Each slit valve has two air-released lock pins, and each pin works in a bore in the outer side of a frame. The part wanted here closes that bore. It backs up the pin's spring and stops the pin at the end of its 5 mm stroke.

The bore is 20 mm wide, with a mouth of 21.2 mm. Round it the aluminium frame has a recess 42 mm in diameter and 2 mm deep, with two M3 threads 15 mm either side of the centre. The spring is 7 mm outside and 5.2 inside and stands on the centre.

Air at 0.49 MPa drives the pin outward on 236 mm², so it arrives with up to 115 N. The air stays on the pin's far side; the space behind the pin must not build up pressure or suction.

The valve makes a million cycles at 5 to 60 °C and is baked at 150 °C. At 400 valves a year we need 800.

A flat disc does all of this, laser cut from 2 mm 304 sheet. It fills the recess to its full depth and ends flush with the frame. At 41.4 mm across it drops in with 0.3 mm to spare all round.

The pin pushes outward, so the two screws carry its 115 N. Even at the centre that makes only 115 x 30 / 4 / 26 mm³ = 33 MPa in the sheet.

A 2.5 mm hole in the centre lets the space behind the pin breathe. Closed in, that air would be compressed at each release and slow the pin. The hole lies inside the spring's 5.2 mm bore, so the last coil still rests on solid metal.

Two 3.6 mm holes, 30 mm apart, are countersunk to 6.3 mm for M3 screws, whose heads then stay level with the surface. The countersinks lie between the bore's mouth and the disc's edge, with 2.5 mm of metal outside them.

CAD program (CadQuery, mm):

```python
"""Lock cover."""

import cadquery as cq

COVER_T = 2
COVER_GAP = 0.3
COVER_HOLE = 3.6
COVER_SINK = 6.3
LOCK_COVER_D, LOCK_VENT, LOCK_SCREWS = 42, 2.5, [(-15, 0), (15, 0)]


cover = (
    cq.Workplane("XY")
    .circle(LOCK_COVER_D / 2 - COVER_GAP)
    .extrude(COVER_T)
    .faces(">Z")
    .workplane(origin=(0, 0, COVER_T))
    .hole(LOCK_VENT)
    .pushPoints(LOCK_SCREWS)
    .cskHole(COVER_HOLE, COVER_SINK, 90)
)

result = cover
```
